The vertical thruster of a small underwater vehicle hangs in a flooded tunnel of 64 mm bore. Its motor needs a dry housing that the water can flow past.

Interfaces, measured down from the thruster body's shoulder, which is 41 mm across:
- body spigot: O-ring 37 × 1.5 on a 39.3 land, centred at 2.6; thread M39 × 0.75 from 7 to 12.5; pilot 38.1 to 22
- motor: 28 mm across, from 22 to 62, with its wires leaving at the end
- cable gland M10 × 1 on the axis at the bottom, thread 6 long, O-ring under its head
- nothing but the gland and its cable below 80

Outside pressure reaches 3 bar in test. Twenty a year.

Flow decides the diameter. At 41 mm the can continues the body without a step and leaves 11.5 mm all round to the tunnel.

It is a plain cup, turned from 6061-T6 bar and hard anodised. The port end is cut first, then the bore. A bore of 38.2 clears the spigot's pilot and leaves a 1.4 mm wall. The thinnest full ring is at the seal bore of 39.4, with 0.8 mm: 0.3 × 20.5 / 0.8 gives 8 MPa. The mouth opens in a taper, so the O-ring slides in unhurt, and the thread lies behind it.

The can is 73 long with an end 5 mm thick, enough thread for the gland. That puts the floor at 68, 6 mm beyond the motor, where the wires can turn into the gland. The bottom edge has a 2 mm chamfer.

CAD program (build123d, mm):

```python
"""Heave can."""

from build123d import *

SPIGOT = 14
SOCKET_BORE = 6.5
PORT = 10
CAN_D = 41
CAN_THREAD = 39
SHORT_CAN = 73
CAN_END = 5


def section(points, about="z"):
    """Half section of a turned piece from (diameter, length) corners; a third number chamfers that corner."""
    corners = []
    for before, (d, z, *cut), after in zip(points[-1:] + points, points, points[1:] + points[:1]):
        here = Vector(d / 2, z)
        corners += [here + (Vector(p[0] / 2, p[1]) - here).normalized() * cut[0] for p in (before, after)] if cut else [here]
    with BuildSketch(Plane.XZ if about == "z" else Plane.XY) as sketch:
        Polygon(*corners, align=None)
    return sketch.sketch


def socket(thread, mouth, way):
    """Corners of the mouth that takes a spigot: lead-in, seal bore, thread, then the bore at the thread's core size."""
    corners = [(thread + 1.1, 0), (thread + 0.4, 1), (thread + 0.4, SOCKET_BORE), (thread, SOCKET_BORE), (thread, SPIGOT), (core(thread), SPIGOT)]
    return [(d, mouth + way * s) for d, s in corners]


def core(thread):
    return thread - 0.8


floor = CAN_END - SHORT_CAN
with BuildPart() as can:
    revolve(section([(CAN_D, 0), *socket(CAN_THREAD, 0, -1), (core(CAN_THREAD), floor), (PORT, floor), (PORT, -SHORT_CAN), (CAN_D, -SHORT_CAN, 2)]), Axis.Z)

result = can.part
```
